We need the members that tie the two track frames of a 400 kg tracked mower together. There are three in each machine, so 450 a year.

Measure from the machine's middle plane. The track frames' side plates are 6 mm steel, with their inner faces 370 mm to either side. The tracks' centres are 437.5 mm out. A flat 4 mm deck lies on top of all three members, 185 mm above the ground, and needs a level seat. Keep everything at least 130 mm above the ground.

Put the whole 400 kg at mid-span on one member, supported at the track centres. On the front one, a lift may also pull 13 kN down, 130 mm off the middle and up to 170 mm ahead of the member's centre, and push 4 kN up at 199 mm to each side. One track may also climb a stone while the other doesn't, which twists the frame. Expect mud and wet grass.

The job is a straight beam that resists both bending and twist, with a flat top. A square tube does all three. An open channel of the same weight would twist far more easily when one track climbs.

Between track centres 875 mm apart, the bending moment is 3,924 × 0.875 / 4 = 858 N m. A 50 × 50 × 3 tube has a section modulus of about 8,000 mm³, so the stress is 107 MPa, which even S235 would bear, with its yield of 235. On the front tube, the lift's pull gives 2,590 N m, less 950 from the two upward forces. Where it pulls, the 400 kg adds 1,962 × 0.3075 = 603 N m. That makes 2,243 N m, or 280 MPa in bending, without the deck's help. The pull also twists the tube, with up to 13,000 × 0.17 = 2,210 N m. The nearer end takes 500/740 of that, 1,493 N m, which is a shear of 1,493,000 / (2 × 47² × 3) = 113 MPa. Together they make √(280² + 3 × 113²) = 342 MPa, so in S235 the front tube would be 107 MPa over its yield. The steel is therefore S355, which yields at 355 and leaves only 13 MPa, in the same 50 × 50 × 3 size. All three are cut from it, so that they can't be mixed up. A drop test must still confirm the front one. With its top at 185 mm, its underside is 135 mm above the ground.

It is sawn square to 740 mm, to butt against both side plates, and is welded there. There are no holes to drill. It is powder coated with the frame.

The part in FreeCAD (millimetres):

```python
"""Cross tube, of S355 steel. It lies along z from one end, with y up; the machine's middle plane is at z = 370."""

import FreeCAD as App
import Part
from FreeCAD import Vector

TRACK_Y = 437.5
BEAM_T = 6
BEAM_HALF = 61.5
FRAME_Y = TRACK_Y - BEAM_HALF - BEAM_T
TUBE = 50
TUBE_WALL = 3


def make_cross_tube():
    return square_tube(TUBE, TUBE_WALL, 2 * FRAME_Y)


def square_tube(size, wall, length):
    outer = rounded_bar(size, 1.5 * wall, length)
    inner = rounded_bar(size - 2 * wall, 0.5 * wall, length)
    return outer.cut(inner)


def rounded_bar(size, radius, length):
    bar = Part.makeBox(size, size, length, Vector(-size / 2, -size / 2, 0))
    corners = [e for e in bar.Edges if abs(e.Vertexes[0].Z - e.Vertexes[1].Z) > length / 2]
    return bar.makeFillet(radius, corners)


result = make_cross_tube()
Part.show(result)
```
